On a small indoor robot, air pushes a cylinder's rod out and an extension spring beside the barrel draws it home; this piece holds the spring's fixed end to the cylinder's rear cap. Taking the mouth of the cap's M5 port as datum, on a flat 18.3 mm from the opposite one, a fitting with a hexagon of 10 mm across flats screws in there, and the spring runs to a point 229 mm along the rod, 19 mm to the side and 1.5 mm below the flat, which moves 75 mm further out with each stroke. The spring has 0.8 mm wire, 7 mm coils that must pass clear of the 20 mm caps, and an end loop of 4.6 mm outside that is highly stressed and must not be notched; it pulls 15 to 24 N, and one piece is needed a year.

The port's fitting is already there, so it can clamp a tab and no extra screw is needed. With the tab in between, the fitting can't seal on the cap's face, so its thread gets sealant. I cut the tab from 1.2 mm stainless 304 by laser and bend it once, by 60 degrees. A printed tab this thin would creep under a spring that never lets go.

The foot is 9 mm wide with a 5.2 mm hole for the M5 thread. The bend starts 6.2 mm from the hole's centre, past the hexagon's corners at 5.8 mm. The 10 mm arm lifts the loop about 9.5 mm above the flat, which carries the coils outside the barrel and caps.

At full stroke the bend sees about 24 x 8.9 = 214 N mm. Over a section of 9 x 1.2²/6 = 2.16 mm³ that is 99 MPa, about half of the steel's yield.

The eye is 2.4 mm with a 1.6 mm rim, which the loop's 3 mm inside goes round. Tumbling takes off the burr that would notch the wire.

CAD program (CadQuery, mm):

```python
"""Spring anchor. A bent tab that the rear fitting clamps to the cylinder; the spring hooks into the eye of its arm."""

import cadquery as cq

ANCHOR_W, ANCHOR_T, ANCHOR_HOLE = 9, 1.2, 5.2  # the spring's tab under the fitting
ANCHOR_FOOT, ANCHOR_BEND_R, ANCHOR_ANGLE, ANCHOR_ARM = 6.2, 1.2, 60, 10
ANCHOR_EYE, ANCHOR_RIM = 2.4, 1.6
ANCHOR_AXIS = (0, ANCHOR_FOOT, ANCHOR_T + ANCHOR_BEND_R), (1, ANCHOR_FOOT, ANCHOR_T + ANCHOR_BEND_R)

r = ANCHOR_W / 2
foot = (
    cq.Workplane("XY")
    .moveTo(r, 0)
    .lineTo(r, ANCHOR_FOOT)
    .lineTo(-r, ANCHOR_FOOT)
    .lineTo(-r, 0)
    .threePointArc((0, -r), (r, 0))
    .close()
    .moveTo(0, 0)
    .circle(ANCHOR_HOLE / 2)
    .extrude(ANCHOR_T)
)
bend = (
    cq.Workplane("XZ", origin=(0, ANCHOR_FOOT, 0))
    .center(0, ANCHOR_T / 2)
    .rect(ANCHOR_W, ANCHOR_T)
    .revolve(ANCHOR_ANGLE, (0, ANCHOR_T / 2 + ANCHOR_BEND_R), (1, ANCHOR_T / 2 + ANCHOR_BEND_R))
)
arm = (
    cq.Workplane("XY", origin=(0, ANCHOR_FOOT, 0))
    .moveTo(-r, 0)
    .lineTo(r, 0)
    .lineTo(r, ANCHOR_ARM - r)
    .threePointArc((0, ANCHOR_ARM), (-r, ANCHOR_ARM - r))
    .close()
    .moveTo(0, ANCHOR_ARM - ANCHOR_RIM - ANCHOR_EYE / 2)
    .circle(ANCHOR_EYE / 2)
    .extrude(ANCHOR_T)
    .rotate(*ANCHOR_AXIS, ANCHOR_ANGLE)
)

result = foot.union(bend).union(arm)
```
